This part joins a camera's release plate to the ball stem below. Datum: deck top, on the stem's axis, which is also the plate's centre; y points to the fixed side.

- Plate: 52 wide, 42 long between edges that lean in at 30 degrees from vertical. Slots 3.4 mm wide and 2.5 deep lie at x ±17. One edge is held here, the other by a cam.
- Stem: 9.06 mm, knurled, top at z -4.5, threaded M4.
- Cam pivot: 5.92 mm at (0, -33.1). Around it a 3 mm stop pin, 2 mm deep, sweeps at radius 7 from -62 to 77 degrees. A 1 mm spring leg enters at (-8, -34.7). A 21 mm spring cap turns with the pivot, below z -4.
- Trigger: 5.95 mm at (10.8, -21.9), with a 9 mm well below z -1.5.
- Catch: 3.95 mm shank at (17.6, -40.2). Its 2.5 mm detent ball clicks underneath at radius 3.5, at 93 and -137 degrees. Its 11 mm barrel turns below z -4 and carries a 3 mm finger, 18 mm long, whose ends stop against the spring cap.

The camera weighs 4 kg, centred 86 mm up, and may lie sideways. 200 a year, outdoors.

So many seats in fixed relation call for one milled piece. 6061-T6 aluminium, anodised, is light and strong enough, and everything is reached from above or below.

The deck is 3.8 mm thick and 46 mm wide, with an ear for cam and catch. The stem needs more depth, so a keel tapers down by 8.7 mm under the middle and gives an 8 mm socket. With the camera on its side the socket takes 39 N x 99 mm = 3.9 N m, or about 41 MPa at its ends. A countersunk M4 screw from above holds the stem in.

The fixed lip is 4.5 mm high and leans inward at 30 degrees, so it also holds the plate down. A 3 mm peg pressed in at x 17 enters a plate slot and stops sideways sliding.

The stop pin runs in a curved groove 4 mm wide and 2.3 mm deep, whose end limits the cam's opening.

The model, in FreeCAD:

```python
"""Platform."""

import FreeCAD as App
import Part
from FreeCAD import Vector
from math import acos, atan2, cos, degrees, hypot, radians, sin, sqrt, tan

M4 = 4.5
STEM_D = 9
STEM_SEAT = 8
DECK_W, DECK_BACK, DECK_FRONT, DECK_T, KEEL_RUN, KEEL_ANGLE = 46, 27, 22, 3.8, 15, 30
LIP_H = 4.5
BEVEL = 30
PLATE_L = 42
PEG_X = 17
PIN_D = 3
PIN_HOLE = 2.98
PIN_OUT = 2
CAM_R, CAM_THROW, CAM_PHASE, CAM_H, CAM_OPEN, CAM_OVER = 10, 4.5, 58, 3, 120, 19
STOP_AT = 7
CAP_D = 21
PIVOT_D = 6
COIL_D = 16
COIL_BEND = 1.6
LEG_HOLE = 1.4
TRIGGER_AT = 15.5
TRIGGER_ANGLE = 46
TRIGGER_D = 6
WELL_D = 9
WELL_L = 10.5
WELL_WALL = 1.5
CATCH_AT = 19
CATCH_ANGLE = -22
CATCH_SHANK = 4
BARREL_D = 11
FINGER_L = 18
DETENT_AT = 3.5
NEST_D = 1.5
NEST_DEPTH = 1
KEEL_H = KEEL_RUN * tan(radians(KEEL_ANGLE))
SLOPE = tan(radians(BEVEL))
PIVOT_Y = -(PLATE_L / 2 - CAM_H * SLOPE + CAM_R + CAM_THROW * sin(radians(CAM_PHASE)))
LEG_AT = [(-COIL_D / 2, COIL_BEND), (-COIL_D / 2, -COIL_BEND)]  # lower and upper leg, from the pivot
DOWN = Vector(0, 0, -1)


def polar(r, angle, y=0):
    return r * cos(radians(angle)), y + r * sin(radians(angle))


def outline(points):
    """A face through (x, y, corner radius), all corners square."""
    corners = [Vector(x, y, 0) for x, y, r in points]
    bends = []
    for i, corner in enumerate(corners):
        r = points[i][2]
        before = (corners[i - 1] - corner).normalize() * r
        after = (corners[(i + 1) % len(corners)] - corner).normalize() * r
        middle = corner + (before + after) * (1 - sqrt(0.5))
        bends.append((corner + before, middle, corner + after))
    edges = []
    for i, bend in enumerate(bends):
        edges.append(Part.LineSegment(bends[i - 1][2], bend[0]).toShape())
        edges.append(Part.Arc(*bend).toShape())
    return Part.Face(Part.Wire(edges))


CATCH_XY, TRIGGER_XY = polar(CATCH_AT, CATCH_ANGLE, PIVOT_Y), polar(TRIGGER_AT, TRIGGER_ANGLE, PIVOT_Y)
FINGER_R = hypot(FINGER_L, PIN_D) / 2  # one end of the finger meets the spring cap when the catch is shut, the other when it is open
FINGER_STOP = degrees(acos((CATCH_AT ** 2 + FINGER_R ** 2 - CAP_D ** 2 / 4) / (2 * CATCH_AT * FINGER_R)) + atan2(PIN_D, FINGER_L))
FINGER_ANGLE, CATCH_OPEN = CATCH_ANGLE - FINGER_STOP, 180 - 2 * FINGER_STOP
NESTS = [Vector(*CATCH_XY, 0) + Vector(*polar(DETENT_AT, FINGER_ANGLE - 90 - turn), 0) for turn in (0, CATCH_OPEN)]
DECK_FITS = [(0, PIVOT_Y, PIVOT_D), (*TRIGGER_XY, TRIGGER_D), (*CATCH_XY, CATCH_SHANK), (PEG_X, 0, PIN_HOLE)]
STOP_W, STOP_DEPTH, SINK_D = PIN_D + 1, PIN_OUT + 0.3, 9.4
STOP_ENDS = (CAM_PHASE - CAM_OPEN + degrees(0.5 / STOP_AT), CAM_PHASE + CAM_OVER)


def deck_outline():
    """The deck with its ear for cam and catch."""
    x, ear, tip = DECK_W / 2, CAP_D / 2, CATCH_XY[1] - BARREL_D / 2
    return outline([(x, DECK_BACK, 2), (-x, DECK_BACK, 2), (-x, -DECK_FRONT, 2), (-ear, -DECK_FRONT, 4.5), (-ear, tip, ear),
                    (x, tip, BARREL_D / 2)])


def keel_section(inset, z):
    x, back, front = DECK_W / 2 - inset, DECK_BACK - inset, inset - DECK_FRONT
    return Part.makePolygon([Vector(-x, front, z), Vector(x, front, z), Vector(x, back, z), Vector(-x, back, z),
                             Vector(-x, front, z)])


def stop_slot():
    """The arc slot around the pivot, with round ends."""
    start, end = STOP_ENDS
    middle = (start + end) / 2
    inner, outer = STOP_AT - STOP_W / 2, STOP_AT + STOP_W / 2
    tip_r, tip_turn = hypot(STOP_AT, STOP_W / 2), degrees(atan2(STOP_W / 2, STOP_AT))
    arcs = [
        [(outer, start), (outer, middle), (outer, end)],
        [(outer, end), (tip_r, end + tip_turn), (inner, end)],
        [(inner, end), (inner, middle), (inner, start)],
        [(inner, start), (tip_r, start - tip_turn), (outer, start)],
    ]
    edges = [Part.Arc(*[Vector(*polar(r, angle, PIVOT_Y), 0) for r, angle in arc]).toShape() for arc in arcs]
    return Part.Face(Part.Wire(edges)).extrude(DOWN * STOP_DEPTH)


root = PLATE_L / 2
front = PIVOT_Y - CATCH_AT  # clear of the ear
deck = Part.makeBox(DECK_W, DECK_BACK - front, DECK_T, Vector(-DECK_W / 2, front, -DECK_T))
keel = Part.makeLoft([keel_section(0, -DECK_T), keel_section(KEEL_RUN, -DECK_T - KEEL_H)], True)
# fixed lip
lip_points = [(root, 0), (DECK_BACK, 0), (DECK_BACK, LIP_H), (root - LIP_H * SLOPE, LIP_H), (root, 0)]
lip = Part.Face(Part.makePolygon([Vector(-DECK_W / 2, y, z) for y, z in lip_points])).extrude(Vector(DECK_W, 0, 0))
trim = deck_outline().translated(Vector(0, 0, -20)).extrude(Vector(0, 0, 40))
platform = deck.fuse(keel).fuse(lip).removeSplitter().common(trim)

# seats of the stem, the trigger's well and the detent ball
stem_seat = Part.makeCylinder(STEM_D / 2, STEM_SEAT, Vector(0, 0, -DECK_T - KEEL_H))
well = Part.makeCylinder(WELL_D / 2, WELL_L, Vector(*TRIGGER_XY, -WELL_WALL), DOWN)
platform = platform.cut(stem_seat).cut(well)
for nest in NESTS:
    platform = platform.cut(Part.makeCylinder(NEST_D / 2, NEST_DEPTH, nest + DOWN * DECK_T))

platform = platform.cut(stop_slot())  # the cam's stop pin runs here

through = DECK_T + KEEL_H + 1
platform = platform.cut(Part.makeCone(SINK_D / 2, 0, SINK_D / 2, Vector(0, 0, 0), DOWN))
for x, y, d in ((0, 0, M4), *DECK_FITS, (LEG_AT[1][0], PIVOT_Y + LEG_AT[1][1], LEG_HOLE)):
    platform = platform.cut(Part.makeCylinder(d / 2, through, Vector(x, y, 0), DOWN))

result = platform.removeSplitter()
Part.show(result)
```
